This is the last gear and output shaft of a hobby servo: 0.33 N m at stall, 0.11 lasting, with up to 33 N sideways from the horn. z 0 is the case's underside, on the shaft's axis, mm.

- Bearings: 5 bore, z 13.6 to 16.1; 6 bore, z 26.2 to 28.7, fitted over the horn end.
- Driving pinion: 9 teeth, module 0.5, 25 degrees, shift +0.25, z 19.4 to 23.4, 8.5 away toward −x.
- Horn: 25-tooth 5.9 spline, 2.6 tapping screw, top no higher than z 36.
- Sensor shaft from below: 3 mm, flatted to 2.3 toward +x, tip z 19.2. It must turn without play.
- Case stops: faces at ±105 degrees from +x, from radius 5.14 out, z 23.5 to 26.2. They must allow 90 degrees each way.
- Room: 13.45 across. Other gears come within 3.15 of the axis at z 17, 6.6 up to z 19.15, and 3.5 above z 23.4.

Grease inside, dry air outside. 100,000 a year, under hard price pressure.

Wheel, shaft, spline and stop lug come from one shot of PA6-GF30, so nothing has to be joined to carry the torque. The gate is in the lower end of the hub and fills the teeth evenly.

The centre distance gives 25 teeth. A 3.6 face bears 0.33/0.00625 = 53 N at 67 MPa, taking a form factor of 0.44. That is enough for lasting load, with little reserve at stall. Tips are cut to 13.1 to clear the case, and bevelled below to clear the neighbouring pinion. The wheel is cored to a 1.6 web, which avoids a thick lump.

Both journals are 0.02 under the bearing bores, with shoulders against the inner rings. The horn hole is 2.1 and 9.5 deep. At the spline's root, torsion is about 11 MPa.

The D-shaped socket has two small ribs that bite 0.05 into the sensor's flat and take out its play. The lug is 30 degrees wide, so it meets the stops after 90 degrees each way.

The part in FreeCAD (millimetres):

```python
"""Output gear. Its origin is on its axis, at the level of the case's bottom face."""

import FreeCAD as App
import Part
from FreeCAD import Vector
from math import acos, cos, degrees, pi, radians, sin, tan

DRAFT = 0.5
ROOT_R = 0.3
LEAD_IN = 0.3
RELIEF = 0.1
CRUSH_R = 0.3
DECK_TOP = 16.1  # top of the lower bearing, where the shaft's shoulder stands
STAGES = [(0.2, 10, 52, 0.35, 20), (0.3, 10, 32, 0.3, 25), (0.35, 9, 27, 0.25, 25), (0.5, 9, 25, 0.25, 25)]  # 138.7 to 1
BACKLASH, ROOT_GAP, TOPPING = 0.05, 0.07, 0.005
SPLINE_D, SPLINE_ROOT, SPLINE_TEETH, SPLINE_Z, SHAFT_TOP, SPLINE_END_R = 5.9, 5.35, 25, 29.1, 34.4, 0.5
GROOVE_FLOOR, GROOVE_MOUTH, GROOVE_DEPTH = 0.1, 0.62, 0.33
HORN_PILOT, HORN_MOUTH, HORN_MOUTH_H = 2.1, 3.3, 0.8
HORN_PILOT_DEPTH, SHAFT_DRAFT = 9.5, 0.6
WHEEL_Z, WHEEL_FACE, WHEEL_TIP_D, WHEEL_CORE_D, WHEEL_WEB = 19.4, 3.6, 13.1, 8.2, 1.6
HUB_Z, LOWER_COLLAR_D, UPPER_COLLAR_D, SOCKET_TOP, SOCKET_PLAY = 14, 5.6, 6.6, 22.7, 0.02
SOCKET_BITE, SOCKET_RIB_PITCH, SOCKET_RIB_L = 0.05, 1.4, 1.7  # two crush ribs in the socket
LUG_ANGLE = 30
LUG_R = 6.3
LUG_H = 2.7
UPPER_BEARING, LOWER_BEARING = (6, 10, 2.5), (5, 8, 2.5)  # MR106 and MR85ZZ
UPPER_BEARING_Z = 26.2
JOURNAL_PLAY = 0.02
POT_Z = 12.7
POT_SHAFT_D = 3
POT_FLAT = 2.3
POT_SHAFT_L = 6.5
AXIS = Vector(0, 0, 1)


def polar(r, angle, z):
    return Vector(r * cos(radians(angle)), r * sin(radians(angle)), z)


def arc(*points):
    return Part.Arc(*points).toShape()


def line(start, end):
    return Part.LineSegment(start, end).toShape()


def face(edges):
    return Part.Face(Part.Wire(Part.sortEdges(edges)[0]))


def polygon(points):
    """A closed outline."""
    return Part.makePolygon(points + points[:1])


def teeth(module, count, shift, pressure_angle, thinner, first, z):
    """An involute gear outline, with one tooth at the angle `first`. Each root is one full round, tangent to both flanks."""
    pitch_r, alpha, step = module * count / 2, radians(pressure_angle), 360 / count
    tip_r, root_r, base_r = pitch_r + module * (shift + 1), pitch_r + module * (shift - 1) - max(module / 4, ROOT_GAP), pitch_r * cos(alpha)

    def lean(r):
        """The flank's angle to the radius at r."""
        return acos(min(base_r / r, 1))

    def half(r):
        """Half the angle that a tooth takes at radius r."""
        return degrees((pi / 2 + 2 * shift * tan(alpha) - thinner / module) / count + tan(alpha) - alpha - tan(lean(r)) + lean(r))

    def bottom(r):
        """The root radius that a round gives which leaves the flanks at radius r."""
        gap = radians(step / 2 - half(r))
        return r * cos(gap) - r * sin(gap) * (1 - sin(lean(r) + gap)) / cos(lean(r) + gap)

    while 2 * tip_r * radians(half(tip_r)) < module / 4:  # pointed teeth are topped to a land of a quarter module
        tip_r -= TOPPING
    foot_r = root_r
    for _ in range(30):
        foot_r += root_r - bottom(foot_r)
    flank_r = max(foot_r, base_r)
    edges = []
    for middle in (first + k * step for k in range(count)):
        for side in (-1, 1):
            edges.append(arc(*[polar(r, middle + side * half(r), z) for r in (flank_r, (flank_r + tip_r) / 2, tip_r)]))
            if foot_r < base_r:
                edges.append(line(*[polar(r, middle + side * half(r), z) for r in (foot_r, base_r)]))
        edges.append(arc(*[polar(tip_r, middle + side * half(tip_r), z) for side in (-1, 0, 1)]))
        edges.append(arc(polar(foot_r, middle + half(foot_r), z), polar(root_r, middle + step / 2, z),
                         polar(foot_r, middle + step - half(foot_r), z)))
    return face(edges)


def wheel(stage, toward, z):
    """The wheel of a stage, with a gap facing its pinion at the angle `toward`."""
    module, _, count, shift, pressure_angle = STAGES[stage]
    return teeth(module, count, -shift, pressure_angle, BACKLASH, toward + 180 / count, z)


def sector(r0, r1, start, end, z):
    edges = [arc(*[polar(r, a, z) for a in (start, (start + end) / 2, end)]) for r in (r0, r1)]
    edges += [line(polar(r0, a, z), polar(r1, a, z)) for a in (start, end)]
    return face(edges)


def crush_rib(length):
    """A round rib that stands on the origin with its crest toward -x. Its lower end tapers, to lead in."""
    tip = Part.makeCone(CRUSH_R / 2, CRUSH_R, LEAD_IN, Vector(CRUSH_R, 0, 0))
    return tip.fuse(Part.makeCylinder(CRUSH_R, length - LEAD_IN, Vector(CRUSH_R, 0, LEAD_IN)))


hub_r, seat_r, wheel_top = (LOWER_BEARING[0] - JOURNAL_PLAY) / 2, (UPPER_BEARING[0] - JOURNAL_PLAY) / 2, WHEEL_Z + WHEEL_FACE
web_z, mouth_z, floor_z, slope = wheel_top - WHEEL_WEB, SHAFT_TOP - HORN_MOUTH_H, SHAFT_TOP - HORN_PILOT_DEPTH, tan(radians(SHAFT_DRAFT))
spline_taper, pilot_taper = (SHAFT_TOP - SPLINE_Z) * slope / 2, HORN_PILOT_DEPTH * slope / 2

sections = []
for z, deeper in ((SPLINE_Z, -spline_taper), (SHAFT_TOP, spline_taper)):
    x, floor, mouth = SPLINE_ROOT / 2 - deeper, (GROOVE_FLOOR + deeper) / 2, (GROOVE_MOUTH + deeper) / 2
    sections.append(polygon([Vector(x, -floor, z), Vector(x + GROOVE_DEPTH, -mouth, z),
                             Vector(x + GROOVE_DEPTH, mouth, z), Vector(x, floor, z)]))
groove = Part.makeLoft(sections, True)

# wheel; its teeth are topped to clear the case, and bevelled below to clear the first gear's pinion
blank = Part.makeCylinder(WHEEL_TIP_D / 2, WHEEL_FACE, Vector(0, 0, WHEEL_Z))
blank = blank.makeChamfer(LEAD_IN, [e for e in blank.Edges if e.CenterOfMass.z < WHEEL_Z + RELIEF])
blank = blank.rotated(Vector(), AXIS, 180)  # the seam lies in a gap between two teeth
gear = blank.common(wheel(3, 180, WHEEL_Z).extrude(Vector(0, 0, WHEEL_FACE)))
core_h = WHEEL_FACE - WHEEL_WEB
gear = gear.cut(Part.makeCone(WHEEL_CORE_D / 2, WHEEL_CORE_D / 2 - core_h * tan(radians(2 * DRAFT)), core_h, Vector(0, 0, WHEEL_Z)))

# shaft: two bearing seats with their shoulders, the spline's blank and the hole for the horn screw
profile = [(0, HUB_Z), (hub_r - LEAD_IN, HUB_Z), (hub_r, HUB_Z + LEAD_IN), (hub_r, DECK_TOP),
           (LOWER_COLLAR_D / 2, DECK_TOP), (LOWER_COLLAR_D / 2 + (web_z - DECK_TOP) * slope, web_z),
           (UPPER_COLLAR_D / 2 + (UPPER_BEARING_Z - web_z) * slope, web_z), (UPPER_COLLAR_D / 2, UPPER_BEARING_Z),
           (seat_r, UPPER_BEARING_Z), (seat_r, SPLINE_Z - 2 * LEAD_IN), (SPLINE_D / 2 + spline_taper, SPLINE_Z - LEAD_IN), (SPLINE_D / 2 - spline_taper, SHAFT_TOP),
           (HORN_MOUTH / 2, SHAFT_TOP), (HORN_MOUTH / 2 - RELIEF, mouth_z), (HORN_PILOT / 2 + pilot_taper, mouth_z - LEAD_IN),
           (HORN_PILOT / 2 - pilot_taper, floor_z), (0, floor_z)]
shaft = Part.Face(polygon([Vector(x, 0, z) for x, z in profile])).revolve(Vector(), AXIS, 360)
rim = max((e for e in shaft.Edges if e.CenterOfMass.z > SHAFT_TOP - RELIEF), key=lambda e: e.Length)
shaft = shaft.makeFillet(SPLINE_END_R, [rim])
gear = gear.fuse(shaft).removeSplitter()
gear = gear.makeFillet(ROOT_R, [e for e in gear.Edges if abs(e.CenterOfMass.z - web_z) < RELIEF and isinstance(e.Curve, Part.Circle)])
gear = gear.cut([groove.rotated(Vector(), AXIS, k * 360 / SPLINE_TEETH) for k in range(SPLINE_TEETH)])

# stop lug, and the socket that closes on the tip of the potentiometer shaft
lug = sector(seat_r, LUG_R, -LUG_ANGLE / 2, LUG_ANGLE / 2, wheel_top).extrude(Vector(0, 0, LUG_H))
gear = gear.fuse(lug).removeSplitter()
play = SOCKET_PLAY + 2 * (POT_Z + POT_SHAFT_L - HUB_Z) * slope
socket_r, flat_x = (POT_SHAFT_D + play) / 2, POT_FLAT - POT_SHAFT_D / 2 + play / 2
socket_h = SOCKET_TOP - HUB_Z
socket = Part.makeCone(socket_r, socket_r - socket_h * slope, socket_h, Vector(0, 0, HUB_Z))
flat = Part.Face(polygon([Vector(flat_x, -POT_SHAFT_D, HUB_Z), Vector(POT_SHAFT_D, -POT_SHAFT_D, HUB_Z),
                          Vector(POT_SHAFT_D, -POT_SHAFT_D, SOCKET_TOP), Vector(flat_x - socket_h * slope, -POT_SHAFT_D, SOCKET_TOP)]))
gear = gear.cut(socket.cut(flat.extrude(Vector(0, 2 * POT_SHAFT_D, 0))))

# crush ribs that bite into the shaft's flat and take up its play
rib_z = POT_Z + POT_SHAFT_L - SOCKET_RIB_L
rib = crush_rib(SOCKET_TOP - rib_z)
rib_x = POT_FLAT - POT_SHAFT_D / 2 - SOCKET_BITE
gear = gear.fuse([rib.translated(Vector(rib_x, side * SOCKET_RIB_PITCH / 2, rib_z)) for side in (-1, 1)]).removeSplitter()

result = gear
Part.show(result)
```
